On a palletizing robot the wrist swings in a fork at the end of the upper arm, and one removable shaft joins them. Measured from the fork's middle, two tapered roller bearings of 50 mm bore are centred at ±42 mm, with a sleeve between their inner rings, ground to length for the preload, and a spacer from each inner ring to its prong; the prongs' 50 mm bores run from ±75 outward, and hard washers, 74 mm across, give square seats at ±106. The shaft must draw this stack together with an M50 × 1.5 locknut, 11 mm wide. Beyond each seat there is a pocket 90 mm across and 17 deep, closed by a cap; the more loaded bearing carries up to 19 kN, and 200 shafts are needed a year.

The bearings need a steady preload, so the shaft works as a bolt as well: a head on one side, the locknut on the other, and everything between them clamped.

Taking the whole 19 kN over the 33 mm from bearing to prong gives 627 N m, and on a 50 mm section 627,000 / 12,260 = 51 MPa. The size that the bearings ask for is ample. I use 42CrMo4, turned on a centre, with the journal ground to 49.98 so that it slides in by hand and can be drawn out again.

The head is 64 across and only 7 thick. At the other end the thread reaches 13 past the washer's seat, so both ends stay inside their 17 mm pockets.

No spanner gets round a head in a pocket. Two 6 mm holes in its face, 36 apart, take a pin spanner, which holds the shaft while the nut is turned.

The part in CadQuery (millimetres):

```python
"""Wrist shaft, along z: z = 0 is the head's seat on its washer, and the fork's middle is at z = 106."""

import cadquery as cq

JOURNAL_D = 49.98
WRIST_SEAT_Y = 106
PIVOT_THREAD = 14
RELIEF = 3

lead = 1
d = 50
z = 2 * WRIST_SEAT_Y - 1
length = PIVOT_THREAD

# A turned outline with lead-in chamfers at both ends
profile = [
    (0, -7),
    (64 / 2 - lead, -7),
    (64 / 2, -7 + lead),
    (64 / 2, 0),
    (JOURNAL_D / 2, 0),
    (JOURNAL_D / 2, z),
    # Relief and fine thread for a KM locknut
    ((d - 2.6) / 2, z),
    ((d - 2.6) / 2, z + RELIEF),
    (d / 2, z + RELIEF),
    (d / 2, z + length - lead),
    (d / 2 - lead, z + length),
    (0, z + length),
]
part = cq.Workplane("XZ").polyline(profile).close().revolve(360, (0, 0, 0), (0, 1, 0))

# a pin spanner holds the head while the nut is turned
r, depth = 6 / 2, 9
spanner_hole = (
    cq.Workplane("XZ")
    .polyline([(0, -1), (r, -1), (r, depth - 0.6 * r), (0, depth)])
    .close()
    .revolve(360, (0, 0, 0), (0, 1, 0))
)
for x in (-18, 18):
    part = part.cut(spanner_hole.translate((x, 0, -7)))

result = part
```
